Needed: 3,000 a year of the front half of a serving robot's round lower shell, which takes knocks from shoes and chairs and is wiped with wet cloths. Measure from the robot's upright axis and the floor. A chassis plate of 236 mm radius has its underside at 70 mm, with M4 tapped holes at 227 mm radius, at 0, 26 and 60 degrees to each side of straight ahead. Under it sit 60 mm square castor plates, 2 mm thick, centred at 199 mm radius and 37 degrees to each side, each turned to face straight outward. The drive wheels need the space up to 224 mm sideways and 89 mm forward. Above, a ring of 250 mm radius starts at 217.2 mm, with a 5 mm tongue of 246.5 mm radius hanging inside the shell. Two red strips, 12 mm high, 2.15 mm thick and 20 degrees long, are bonded on at the lower edge, 42 degrees to each side. A bumper's face lies at 255 mm radius.

ABS takes knocks and wet cloths, and at this volume a mould pays. The wall is 3 mm. It widens from 241 mm radius at the foot to 250 mm at the top, which meets the ring flush and lets the shell leave its mould.

A 3 mm flange turns inward at the foot and lies under the chassis plate, so the five screws go up from below and none shows. Their holes are 4.5 mm. The flange reaches in to 218 mm radius. It is notched out to 231.3 mm for the castor plates, whose corners reach 231 mm, and cut away for the wheels.

The top edge ends at 217 mm, 0.2 mm under the ring, and the tongue keeps it in line. Each red strip has a seat 1.2 mm deep, which places it and leaves 1.8 mm of wall behind.

The part in build123d (millimetres):

```python
"""Front drum."""

import functools
import math
from build123d import *

WALL = 3  # mouldings
SEAM = 0.2  # gap between shells
PLATE_T = 6.35
CLEAR = {3: 3.4, 4: 4.5, 5: 5.5, 6: 6.6, 8: 9}  # ISO 273 medium clearance holes
FAR = 300  # beyond every shell
UP = (Align.CENTER, Align.CENTER, Align.MIN)
SIDES = (1, -1)
PLATE_Z = 70  # the castors' height
PLATE_TOP = PLATE_Z + PLATE_T
BASE_R = 250
DRUM_Z, DRUM_TOP = PLATE_Z - WALL, 217
DRUM = ((241, DRUM_Z), (246.5, 135), (BASE_R, DRUM_TOP))
FLANGE_R = 218  # inner edge of the flange
CASTOR_NOTCH_X, CASTOR_NOTCH_R = (105, 162), 231.3  # in this flange
SHELL_SCREW_R, SHELL_SCREW_ANGLES = 227, (-60, -26, 0, 26, 60)
WELL_X, WELL_Y = 224, 89  # room for the drive wheels
REFLECTOR_ANGLE = 42
REFLECTOR_SPAN = 20
REFLECTOR_H = 12
REFLECTOR_SUNK = 1.2


def round_base(radius, degrees):
    """The place at an angle from straight ahead."""
    return radius * math.sin(math.radians(degrees)), -radius * math.cos(math.radians(degrees))


def ring(section, span=360):
    """A polygon of (radius, height) turned about z, evenly to both sides of straight ahead."""
    with BuildPart() as part:
        with BuildSketch(Plane.XZ.rotated((0, 0, -90 - span / 2))):
            with BuildLine():
                Polyline(*section, close=True)
            make_face()
        revolve(axis=Axis.Z, revolution_arc=span)
    return part.part


def slab(x0=-FAR, x1=FAR, y0=-FAR, y1=FAR, z0=0, z1=1300):
    return Solid.make_box(x1 - x0, y1 - y0, z1 - z0, Plane((x0, y0, z0)))


@functools.cache
def lobe(profile, inset=0):
    """The solid inside a smooth profile, or inside one that lies so much further in. Open ends run 5 mm on."""
    closed = profile[-1][0] == 0
    points = [Vector(p) for p in profile]
    curve = Edge.make_spline(points, [(points[1] - points[0]).normalized(), Vector(-1, 0)], scale=False) if closed else Edge.make_spline(points)
    steps = 3 * len(profile)
    points = [curve @ (k / steps) + (curve % (k / steps)).rotate(Axis.Z, 90) * inset for k in range(steps + 1)]
    points = [points[0] - (curve % 0) * 5, *points] + ([] if closed else [points[-1] + (curve % 1) * 5])
    with BuildPart() as part:
        with BuildSketch(Plane.XZ.rotated((0, 0, 180))):
            with BuildLine():
                add(Edge.make_spline(points, [curve % 0, curve % 1], scale=False))
                Polyline(points[0], (0, points[0].Y), *([] if closed else [(0, points[-1].Y)]), points[-1])
            make_face()
        revolve(axis=Axis.Z)
    return part.part


def layer(profile, outer, inner, region):
    """What lies between two depths under a lobe's surface, inside a region."""
    with BuildPart() as part:
        add(region)
        add(lobe(profile, outer), mode=Mode.INTERSECT)
        add(lobe(profile, inner), mode=Mode.SUBTRACT)
    return part.part


def sector(z0, z1, span):
    return ring([(100, z0), (FAR, z0), (FAR, z1), (100, z1)], span)


def wheel_well():
    with BuildPart() as well:
        with BuildSketch():
            RectangleRounded(2 * WELL_X, 2 * WELL_Y, 12)
        extrude(amount=PLATE_TOP)
    return well.part


def flange_opening():
    """The inside of the flange, with the notches that pass the castors."""
    inner, outer = CASTOR_NOTCH_X
    with BuildPart() as opening:
        with BuildSketch():
            with GridLocations(inner + outer, 0, 2, 1):
                Rectangle(outer - inner, 2 * FAR)
            Circle(CASTOR_NOTCH_R, mode=Mode.INTERSECT)
            Circle(FLANGE_R)
        extrude(amount=PLATE_TOP)
    return opening.part


@functools.cache
def drum_half():
    with BuildPart() as drum:
        add(slab(y1=-SEAM / 2, z0=DRUM_Z, z1=DRUM_TOP))
        add(lobe(DRUM), mode=Mode.INTERSECT)
        add(lobe(DRUM, WALL) & slab(z0=PLATE_Z), mode=Mode.SUBTRACT)
        add([flange_opening(), wheel_well()], mode=Mode.SUBTRACT)
        with Locations(*[round_base(SHELL_SCREW_R, a) for a in SHELL_SCREW_ANGLES]):
            Cylinder(CLEAR[4] / 2, PLATE_TOP, align=UP, mode=Mode.SUBTRACT)
    return drum.part


seat = layer(DRUM, -WALL, REFLECTOR_SUNK, sector(DRUM_Z - 1, DRUM_Z + REFLECTOR_H + SEAM, REFLECTOR_SPAN + 0.1))
with BuildPart() as drum:
    add(drum_half())
    for side in SIDES:
        add(seat, rotation=(0, 0, side * REFLECTOR_ANGLE), mode=Mode.SUBTRACT)

result = drum.part
```
